- One of four posts that keep a robot's lifting deck from moving sideways; the deck rises 60 mm, and 61 mm if it runs on to its stop.
- Datum: the post's upper end face, deck down.
- The upper end is pressed 26 mm deep into a flanged socket. An M8 screw from above draws the two against the lift plate.
- The post slides in a PTFE-lined bush of 25 mm bore, from 60.5 to 85.5 mm below the datum, with a wiper above it.
- A stop collar is screwed to the lower end with M8. Its upper face must meet a fixed ledge, 102.5 mm below the datum, after 61 mm of rise.
- Loads: 600 N sideways from the plate with the deck up; 7.5 kN of pull if the lift runs against its stop.
- Dust, and 200 strokes a day for eight years.
- Yearly need: 1200.

Length follows from the stop: 102.5 + 61 = 163.5 mm. Diameter follows from the bush: 24.94 mm leaves 0.06 mm to slide.

The worst bending is at the socket's mouth with the deck up, 107 mm above the bush's middle. There 600 N × 107 mm gives 42 MPa, so strength is no issue and wear decides. The post is C45 bright bar, ground and hard chromed, which gives the lined bush and the wiper a smooth, hard surface that does not rust.

Both ends have an M8 thread 16 mm deep. The 7.5 kN pull puts about 205 MPa on an M8 screw's stress area. Chamfers of 1 mm lead the post into its socket and past the wiper.

One plain diameter runs from end to end, so the bar can be ground in one pass.

CAD program (build123d, mm):

```python
"""Guide post, upright as in the robot with its deck down. z = 0 is the ground; the datum, the post's upper end face, is at z = 237.5."""

from functools import cache
from build123d import *

PITCH = {3: 0.5, 4: 0.7, 5: 0.8, 6: 1, 8: 1.25, 16: 2}
CORE = {3: 2.5, 4: 3.3, 5: 4.2, 6: 5, 8: 6.8, 16: 14}
RIM_Z = 260
DECK_T = 6
DECK_Z = RIM_Z - DECK_T
PLATE_T = 10
PLATE_Z = DECK_Z - PLATE_T
GUIDE_D = 25
GUIDE_PLAY = 0.06
POST_SEAT = 1.5
POST_WEB = 8
COLLAR_Z = 66
COLLAR_T = 8
UP = (0, 0, 1)
DOWN = (0, 0, -1)
HIGH = (Align.CENTER, Align.CENTER, Align.MAX)


def facing(origin, way, across=None):
    """A place whose z points along way."""
    way = Vector(way).normalized()
    level = Vector(UP).cross(way)
    return Plane(origin, x_dir=across or (level if level.length > 0.01 else (1, 0, 0)), z_dir=way).location


def level(points, z, way=UP):
    return [facing((x, y, z), way) for x, y in points]


def chamfered(points, edge):
    """(diameter, z) points round a half section as (radius, z), with a lead-in at each outside corner."""
    line = [Vector(d / 2, z) for d, z in points]
    corners = list(zip([line[-1], *line], line, [*line[1:], line[0]]))
    sense = sum(p.cross(b).Z for _, p, b in corners)
    out = []
    for a, p, b in corners:
        square = abs((p - a).dot(b - p)) < 1e-6 and min((p - a).length, (b - p).length) > 2 * edge
        if edge and p.X > 0 and square and (p - a).cross(b - p).Z * sense > 0:
            out += [p + (a - p).normalized() * edge, p + (b - p).normalized() * edge]
        else:
            out.append(p)
    return [(p.X, p.Y) for p in out]


def turned(points, edge=0.5):
    with BuildSketch(Plane.XZ) as section:
        Polygon(*chamfered(points, edge), align=None)
    return section.sketch


def steps(*rows):
    """(diameter, z from, z to) rows as points of a half section."""
    return [point for d, a, b in rows for point in ((d, a), (d, b))]


def drilled(places, d, depth=None):
    """So deep, or right through."""
    with Locations(*places):
        Cylinder(d / 2, depth or 2 * RIM_Z, align=HIGH if depth else Align.CENTER, mode=Mode.SUBTRACT)


def tapped(places, m, depth):
    """Blind thread; the tap drill goes three pitches further."""
    drilled(places, m, depth)
    drilled(places, CORE[m], depth + 3 * PITCH[m])


POST_D = GUIDE_D - GUIDE_PLAY
GUIDE_FOOT, GUIDE_HEAD = COLLAR_Z + COLLAR_T, PLATE_Z + POST_SEAT - POST_WEB


@cache
def make_guide_post():
    with BuildPart() as post:
        revolve(turned(steps((POST_D, GUIDE_FOOT, GUIDE_HEAD), (0, GUIDE_HEAD, GUIDE_FOOT)), 1), Axis.Z)
        tapped(level([(0, 0)], GUIDE_HEAD) + level([(0, 0)], GUIDE_FOOT, DOWN), 8, 16)
    return post.part


result = make_guide_post()
```
